This part carries a dicing blade on the end of an air spindle and must run true at 60,000 rpm. Peak torque is 0.4 N m.

Measure along the axis from the blade's flat back, with plus toward the spindle:

- **Shaft:** a 1:6 taper, 8.1 mm in diameter at −9.4 and 11.5 mm at +11. An M6 nut, 13 mm in diameter, pushes your part onto it from −10.
- **Blade:** 55.56 mm in diameter, 17 g, with a 19.05 mm bore. Its aluminium hub is 54 mm across and 5 mm thick at the bore.
- **Blade's nut:** M18 × 1, right-hand, 31 mm outside. It lies between −10 and −5 and screws onto your part.
- **Room:** the spindle's nose is at +12, and the guard's bore is 60 mm. Two things stand inside it on the spindle's side: a 3 mm cooling-water pipe crosses below the axis, 21.5 mm from it at the nearest and from +4 to +7, and the blade breakage sensor's fork begins at +3, 23.8 mm from the axis.

Customers change blades often, in deionised water and silicon slurry. Make 200 a year with this thread; the opposite spindle has its own left-hand version.

Running true decides this design. The 1:6 bore centres the part on the shaft without play. It starts 0.6 mm ahead of the shaft's taper, so the M6 nut bears on the flange and not on the shaft.

The blade's seat is 19.04 mm. The 0.01 mm play lets a blade sit at most 5 µm off centre: 0.017 kg × 5 × 10⁻⁶ m × (6,283 rad/s)² = 3.4 N of unbalance.

Behind the blade the face is hollowed by 0.4 mm, so the hub touches only a ring of 42 to 48 mm diameter. That wide ring holds the blade square. The disc thins from nearly 6 mm to 1.5 mm at its rim, which keeps weight off the fastest part and clears the water pipe by 1.8 mm and the sensor's fork by 1.3 mm. A groove behind the M18 thread gives the tool its run-out.

I chose 420 stainless because it resists the water and hardens, here to 50 HRC, against wear from blade changes. It is turned, hardened, then ground on taper, seat and ring in one holding, so that they agree, and balanced.

The part in FreeCAD (millimetres):

```python
"""Blade flange."""

import FreeCAD as App
import Part
from FreeCAD import Vector

BLADE_BORE = 19.05
FLANGE_FRONT = -10
FLANGE_BACK = 8
SEAT_START = -4.6
TAPER = 1 / 6
BLADE_SEAT, FLANGE_RIM, FLANGE_HOLLOW = BLADE_BORE - 0.01, (21, 24), 0.4  # the seat's diameter, the ring's radii, the hollow's depth
HUB_THREAD = 18
CHAMFER = 0.6
RELIEF_DEPTH, RELIEF_WIDTH = 0.7, 1.5  # relief of the M18 x 1


def turned(profile):
    """A profile of (radius, z) revolved about z."""
    points = [Vector(r, 0, z) for r, z in profile]
    section = Part.Face(Part.makePolygon(points + points[:1]))
    return section.revolve(Vector(0, 0, 0), Vector(0, 0, 1), 360)


def taper_r(z):
    return 4 + TAPER * (z - FLANGE_FRONT) / 2


seat, (land, rim) = BLADE_SEAT / 2, FLANGE_RIM
hub = HUB_THREAD / 2
result = turned([
    (taper_r(FLANGE_FRONT), FLANGE_FRONT),
    (hub - CHAMFER, FLANGE_FRONT),
    (hub, FLANGE_FRONT + CHAMFER),
    (hub, SEAT_START - RELIEF_WIDTH),
    (hub - RELIEF_DEPTH, SEAT_START - RELIEF_WIDTH),
    (hub - RELIEF_DEPTH, SEAT_START),
    (hub, SEAT_START),
    (seat, SEAT_START + 0.5),
    (seat, FLANGE_HOLLOW),
    (land, 0),
    (rim, 0),
    (rim, 1.5),
    (13, 6),
    (11, FLANGE_BACK),
    (taper_r(FLANGE_BACK), FLANGE_BACK),
])
Part.show(result)
```
